Close a hydraulic outlet port for transport.

- Port: 3/4-16 UNF, 19.05 mm over the thread and 17.5 mm across its crests, threaded to 18 mm depth.
- Depths count from the flat spot face, 35 mm in diameter, round the port. A sealing cone narrows from 20.6 mm at the face to 19.05 mm at 2.9 mm depth, where the thread starts. It must not be scratched.
- Quick to fit and to remove by hand, without tools.
- The fitter may wear gloves, and the spot face lies 0.5 mm below the casting around it.
- Keep dust and drips out, and shed no shavings into the port.
- One on each pump, 3,000 a year.

A threaded plug would be slow to fit and slow to mould, so this one pushes in. It is a thin LDPE cup, closed at its inner end, which springs enough to hold and is too soft to scratch the cone.

A shoulder of 19.05 mm shuts the port where the thread begins. Beyond it the nose is 17.2 mm, free of the crests by 0.15 mm a side. Three rounded ribs on the nose stand 0.15 mm a side larger than the crests, and these do the gripping. Ribs need less force than a full ring of contact, and their wall, about 1.1 mm, can bend inward.

The rim is 35 mm wide and stays 5 mm above the spot face, so gloved fingers get under it. The plug is 16 mm long overall. The cup's walls have draft and nothing is undercut. The pull-out force is to be tested.

The model, in build123d:

```python
"""Rear plug, closed end up: z = 0 is the rim's outer face, 7 mm outside the port's spot face, and z runs into the port."""

import math
from types import SimpleNamespace
from build123d import *

DRAFT = 1.5
LEAN = math.tan(math.radians(DRAFT))
REAR_PORT = SimpleNamespace(d=19.05, pitch=25.4 / 16, cone=20.6, thread=18, drill=17.5, depth=48, z=30.6, face=64, spot=0.5)
SEAL_CONE = 15
PLUG_FIT = 0.15
PLUG_RIM = 2
PLUG_RIBS, PLUG_RIB, PLUG_PLAY = 3, 0.7, 0.15
REAR_PLUG = SimpleNamespace(rim=35, bore=15.5, length=16, proud=4.5)


def turned(*points):
    """Revolves a half section of (radius, z); a third number rounds that corner."""
    with BuildPart() as part:
        with BuildSketch(Plane.XZ) as half:
            Polygon(*(p[:2] for p in points), align=None)
            for *corner, r in (p for p in points if len(p) == 3):
                fillet(half.vertices().sort_by_distance(corner)[0], r)
        revolve(axis=Axis.Z)
    return part.part


def cone_depth(port):
    return (port.cone - port.d) / 2 / math.tan(math.radians(SEAL_CONE))


p = REAR_PLUG
port = REAR_PORT

grip = PLUG_RIM + p.proud + port.spot + cone_depth(port)
mouth, nose, floor = port.d / 2 + LEAN * (grip - PLUG_RIM), port.drill / 2 - PLUG_PLAY, p.length - PLUG_RIM
rib = floor - grip - 0.5
with BuildPart() as part:
    add(turned((p.bore / 2, 0, 0.8), (p.rim / 2, 0), (p.rim / 2, PLUG_RIM, 0.5), (mouth, PLUG_RIM), (port.d / 2, grip),
               (nose, grip + port.pitch / 2), (nose - LEAN * (p.length - grip), p.length, 1.5), (0, p.length), (0, floor),
               (p.bore / 2 - LEAN * floor, floor, 0.8)))
    with Locations((0, 0, grip)), PolarLocations(port.drill / 2 + PLUG_FIT - PLUG_RIB, PLUG_RIBS, 30):
        add(turned((0, 0), (PLUG_RIB, 0), (PLUG_RIB - LEAN / 2 * rib, rib, 0.4), (0, rib)))

result = part.part
```
